Needed: the driving gear on the motor of a small classroom car. Distances along the shaft are from the motor's output face.

- Shaft: plain, 2 mm, ending at 10 mm. A fixed boss on the motor, 6.15 mm across, reaches 1.6 mm.
- Driven gear: 48 teeth, module 0.5, 20° pressure angle, profile shift −0.5, tip diameter 24.75 mm, root 22.25 mm. Its teeth lie from 2.75 to 4.75 mm and float 0.3 mm either way.
- Centre distance: 14.54 mm, varying from 14.35 to 14.75 mm.
- Reduction: 4.8 to 1.
- Speed to 5,550 rpm; torque 1.6 mN·m stalled, 3.5 mN·m when a child turns the wheels.
- Open to dust, greased lightly or not at all, and quiet enough for a classroom.
- 50,000 a year.

A reduction of 4.8 against 48 teeth means ten teeth. So few teeth are undercut at 20°, so the profile is shifted out by 0.3 module, which thickens the roots. The tips are 6.3 mm across and the roots 3.8 mm.

The centre distance varies by 0.4 mm, so the teeth are deep, 2.5 modules. Tip and root still clear by 0.075 mm at the closest centres; at the widest, the contact ratio is barely over 1. Each tooth is thinned by 0.04 mm for backlash.

Acetal runs dry and quietly, and moulding forms teeth and bore together. The face is 5 mm wide, which covers the 2 mm gear through its float. The bore slides on at 2.05 mm and grips on a 1.94 mm land 2.4 mm long, so the pinion is already straight on the shaft when the pressing begins.

The model, in FreeCAD:

```python
"""Pinion. z = 0 is its end toward the motor, 2.2 mm from the motor's output face; z runs toward the shaft's end."""

from math import acos, cos, pi, radians, sin, tan
import FreeCAD as App
import Part
from FreeCAD import Vector

LEAD_IN = 0.3
SLIP_BORE, PRESS_BORE = 2.05, 1.94
MODULE, PRESSURE_ANGLE = 0.5, 20
PINION_TEETH = 10
PINION_SHIFT = 0.3
PINION_ADDENDUM = 1
TOOTH_DEPTH = 2.5
TOOTH_THINNING = 0.04
PINION_W = 5
PINION_GRIP = 2.4


def polar(r, angle):
    return Vector(r * cos(angle), r * sin(angle), 0)


def turned(corners):
    """A solid of revolution about z from corners (radius, z)."""
    points = [Vector(r, 0, z) for r, z in corners]
    face = Part.Face(Part.makePolygon(points + points[:1]))
    return face.revolve(Vector(0, 0, 0), Vector(0, 0, 1), 360)


def pressed_bore(z0, z1, grip, d=PRESS_BORE):
    """The room of a hub's bore: a lead-in at each end, a slip fit from z0, and the land that grips at z1."""
    slip, land, end = SLIP_BORE / 2, d / 2, z1 - LEAD_IN
    return turned([(0, z0), (slip + LEAD_IN, z0), (slip, z0 + LEAD_IN), (slip, end - grip - LEAD_IN), (land, end - grip), (land, end),
                   (land + LEAD_IN, z1), (0, z1)])


def spline(points):
    curve = Part.BSplineCurve()
    curve.interpolate(points)
    return curve.toShape()


def tooth_outline(teeth, shift, addendum):
    """Involute teeth with round roots; the first points along +x."""
    alpha, pitch_r, step = radians(PRESSURE_ANGLE), MODULE * teeth / 2, 2 * pi / teeth
    base_r, tip_r = pitch_r * cos(alpha), pitch_r + MODULE * (addendum + shift)
    root_r = tip_r - MODULE * TOOTH_DEPTH
    thickness = MODULE * (pi / 2 + 2 * shift * tan(alpha)) - TOOTH_THINNING
    start_r = max(base_r, root_r + 0.3 * MODULE)
    radii = [start_r + (tip_r - start_r) * f for f in (0, 0.15, 0.4, 0.7, 1)]
    flank = [(r, thickness / 2 / pitch_r + tan(alpha) - alpha - tan(acos(base_r / r)) + acos(base_r / r)) for r in radii]
    edges = []
    for middle in (k * step for k in range(teeth)):
        rising = [polar(r, middle - half) for r, half in flank]
        falling = [polar(r, middle + half) for r, half in reversed(flank)]
        edges += [
            spline(rising),
            Part.Arc(rising[-1], polar(tip_r, middle), falling[0]).toShape(),
            spline(falling),
            Part.Arc(falling[-1], polar(root_r, middle + step / 2), polar(start_r, middle + step - flank[0][1])).toShape(),
        ]
    return Part.Face(Part.Wire(edges))


pinion = tooth_outline(PINION_TEETH, PINION_SHIFT, PINION_ADDENDUM).extrude(Vector(0, 0, PINION_W))
pinion = pinion.cut(pressed_bore(0, PINION_W, PINION_GRIP))

result = pinion
Part.show(result)
```
